The deck of our rover has two side rails, 30 mm high, with their inner faces 790 mm apart. Each end of the deck needs a cross member between them, flush with their tops.

At each inner corner sits a standard 30 × 30 mm angle bracket, held by M6 screws 19 mm from the corner, at mid-height of the rails. The front member also carries two cameras on M6 studs, 0.26 kg each with their heads, which the users want to shift sideways between trials. The rear one carries strapped cables. Loads reach 3.5 g. It is used outdoors in dust and rain. Four a year, and front and rear should be interchangeable.

Cameras that move between trials rule out fixed holes. A slotted profile answers that: M6 nuts drop into its 8 mm slots anywhere along the length, for cameras and corner brackets alike.

I take the 30 mm section in 6063 aluminium. It lies flush with the side rails, and its side slot falls at the brackets' mid-height. The cameras are no burden: 0.26 × 9.81 × 3.5 = 9 N each.

The piece is a plain 790 mm length with square-sawn ends. It has no drilling and no tapping, because the brackets hold it from the slots. With the same slot on all four sides, it fits at either end of the deck and any way up.

The model, in FreeCAD:

```python
"""End rail."""

import FreeCAD as App
import Part
from FreeCAD import Vector

P30 = (30, 8.2, 2.2, 16.5, 4.9, 9, 6.8)
RAIL = P30[0]
CORNER_HOLES = [(x, y, 4.2) for x in (-11.6, 11.6) for y in (-11.6, 11.6)]
DECK_W = 850
CROSS_L = DECK_W - 2 * RAIL


def profile_corners(profile):
    """The outline of a slotted profile."""
    size, slot, lip, room, depth, floor, _ = profile
    h = size / 2
    half = [(slot / 2, h), (slot / 2, h - lip), (room / 2, h - lip), (room / 2, h - depth), (room / 2 - floor + depth, h - floor)]
    side = [*half, *[(-x, y) for x, y in half[::-1]], (-h, h)]
    quarter_turns = [(1, 0), (0, 1), (-1, 0), (0, -1)]
    return [Vector(x * c - y * s, x * s + y * c, 0) for c, s in quarter_turns for x, y in side]


profile = P30
length = CROSS_L

corners = profile_corners(profile)
outline = Part.Face(Part.makePolygon(corners + corners[:1]))
bar = outline.extrude(Vector(0, 0, length))

h = profile[0] / 2
corner_edges = [
    e for e in bar.Edges
    if abs(abs(e.CenterOfMass.x) - h) < 0.01 and abs(abs(e.CenterOfMass.y) - h) < 0.01
]
bar = bar.makeFillet(profile[0] / 15, corner_edges)

for x, y, d in [(0, 0, profile[6]), *CORNER_HOLES]:
    bar = bar.cut(Part.makeCylinder(d / 2, length, Vector(x, y, 0)))

result = bar
Part.show(result)
```
